Job: frame the two cameras in the robot's chin, and hold the glass in front of them.

Zero depth is the face of a soft gasket on the chin. The cameras sit 62 mm apart at mid-height. Each has a 16 mm threaded barrel that goes back through the chin to a nut, and a 25 mm flange whose back must lie 1.5 mm in front of the gasket. The lens's tip reaches 6.5 mm in front of it. One cover glass, 110 × 31 × 1.5 mm, is bonded on ahead of both lenses.

The lenses are wide-angle, so nothing may crowd their view. The chin offers 198 × 33 mm, under a lip that overhangs by 18 mm. Sun, rain, −20 to 40 °C. The nuts' pull is the only load worth naming. Quantity: 60 a year.

At 60 a year a mould doesn't pay, and the shape is one flat back with hollows in front. So the bar is printed in black PETG, flat side down, and the gasket gets a level face.

It needs no screws of its own. The camera flanges clamp it: under each one 1.5 mm of plastic remains round a 16.4 mm hole, and the nuts pull that against the gasket.

The bar is 8.5 mm deep. A pocket 1.5 mm deep and 111 mm wide takes the glass flush with the front, so its back lies at 7 mm, half a millimetre clear of the lens tips.

From each 26 mm seat the opening flares to an oval of 40 × 27 mm, which widens the view sideways, where there is room. Above and below it 2 mm of wall remain in the 31 mm height. The ends slope from 188 mm at the back to 178 mm in front.

CAD program (build123d, mm):

```python
"""Camera bar. The chin's front: y = 0 lies on its gasket."""

from build123d import *

SIDES = {"Left": 1, "Right": -1}
X, Y, Z = Vector(1, 0, 0), Vector(0, 1, 0), Vector(0, 0, 1)
CAMERA_X = 31
CAMERA_BAR = (182, 31, 8.5)
BEZEL = (40, 27)
CAMERA_D = 16
CAMERA_SEAT = 1.5
CAMERA_PANE = (110, 1.5)  # width and thickness of the glass before both lenses


def along(point, way, x_dir=None):
    """The place at point whose z points along way; its y points up where it can."""
    way = Vector(way)
    return Plane(Vector(point), x_dir or (Z.cross(way) if abs(way.Z) < 0.99 else X), way).location


def mirrored(corners):
    return [*corners, *((-c[0], *c[1:]) for c in reversed(corners))]


def outline(corners):
    """A polygon of corners (x, y, radius)."""
    with BuildSketch() as sketch:
        with BuildLine():
            Polyline(*(c[:2] for c in corners), close=True)
        make_face()
        for x, y, radius in corners:
            if radius:
                fillet(sketch.vertices().sort_by_distance((x, y, 0))[0], radius)
    return facing_up(sketch.face())


def facing_up(face):
    return face if face.normal_at().Z > 0 else -face


def prism(face, plane, start, end, mode=Mode.ADD):
    """Extrudes a face drawn in (y, z) for "x", (x, z) for "y" or (x, y) for "z" from start to end along that axis."""
    base, way = {"x": (Plane.YZ, X), "y": (Plane.XZ, Y), "z": (Plane.XY, Z)}[plane]
    extrude(Pos(way * start) * (base * face), end - start, dir=way, mode=mode)


def bore(points, way, diameter, depth):
    """Holes that enter at points, against way."""
    with Locations(*(along(p, way) for p in points)):
        Cylinder(diameter / 2, depth, align=(Align.CENTER, Align.CENTER, Align.MAX), mode=Mode.SUBTRACT)


def block(xs, ys, zs, mode=Mode.ADD):
    with Locations((sum(xs) / 2, sum(ys) / 2, sum(zs) / 2)):
        Box(*(abs(b - a) for a, b in (xs, ys, zs)), mode=mode)


(width, height, depth), (pane, thick) = CAMERA_BAR, CAMERA_PANE
with BuildPart() as part:
    prism(outline(mirrored([(width / 2 + 3, 0, 0), (width / 2 - 2, -depth, 4)])), "z", -height / 2, height / 2)
    block((-pane / 2 - 0.5, pane / 2 + 0.5), (-depth, thick - depth), (-height / 2, height / 2), Mode.SUBTRACT)
    for side in SIDES.values():
        with BuildSketch(Plane.XZ.offset(depth - thick)) as mouth:
            with Locations((side * CAMERA_X, 0)):
                Ellipse(BEZEL[0] / 2, BEZEL[1] / 2)
        with BuildSketch(Plane.XZ.offset(CAMERA_SEAT)) as seat:
            with Locations((side * CAMERA_X, 0)):
                Circle(13)
        loft(mode=Mode.SUBTRACT)
    bore([(s * CAMERA_X, 0, 0) for s in (1, -1)], Y, CAMERA_D + 0.4, depth)

result = part.part
```
